A force sensor in a gripper's fingertip needs a stop against blows from above, below and the side. This post does that, and also holds one side of the sensor's root, a 2 mm plate with a 2.7 mm hole, against the finger link, which has an M2.5 thread 5 mm deep behind it. From the plate's outer face, a bore of 4.6 mm in the fingertip's body surrounds the post from 3 to 29 mm. In normal use the body must move 0.3 mm any way without touching it, and in a blow it may press on the free end with up to 40 N. The post is fitted before the body slides over it, and only its free end can be reached. Make four a year.

The bore less 0.3 mm all round leaves a post of 4 mm. It is 28 mm long, which keeps it 1 mm inside the bore's end while it guides nearly the whole length.

With 40 N at the tip, the root sees 40 × 28 = 1,120 N mm, or 178 MPa in a 4 mm section. Aluminium would bend 0.34 mm there and steel bends 0.12 mm, so it is stainless 303, cut from ground bar that already has the right diameter.

An M2.5 stud, 6.5 mm long, is turned on one end. It passes the plate and enters the link by 4.5 mm. The shoulder beside it clamps the plate. Under the blow the stud must hold at least 1,120 / 2 = 560 N, or 165 MPa, which is to be tested. A slot 1 mm wide in the free end takes a screwdriver, and chamfers lead the fingertip's body on.

CAD program (build123d, mm):

```python
"""Stop post. Its shoulder, at Z = 0, clamps the flexure's root to the link."""

from build123d import *

LEAD_IN = 0.3
STOP_POST, STOP_STUD, STOP_SLOT = (4, 28), (2.5, 6.5), (1, 1.2)  # diameter and length of the post and of its thread; the driver's slot
UP = (Align.CENTER, Align.CENTER, Align.MIN)
DOWN = (Align.CENTER, Align.CENTER, Align.MAX)

(d, length), (wide, deep) = STOP_POST, STOP_SLOT
with BuildPart() as post:
    Cylinder(d / 2, length, align=UP)
    Cylinder(STOP_STUD[0] / 2, STOP_STUD[1], align=DOWN)
    chamfer([post.edges().sort_by(Axis.Z)[k] for k in (0, -1)], LEAD_IN)
    with Locations((0, 0, length)):
        Box(d, wide, deep, align=DOWN, mode=Mode.SUBTRACT)

result = post.part
```
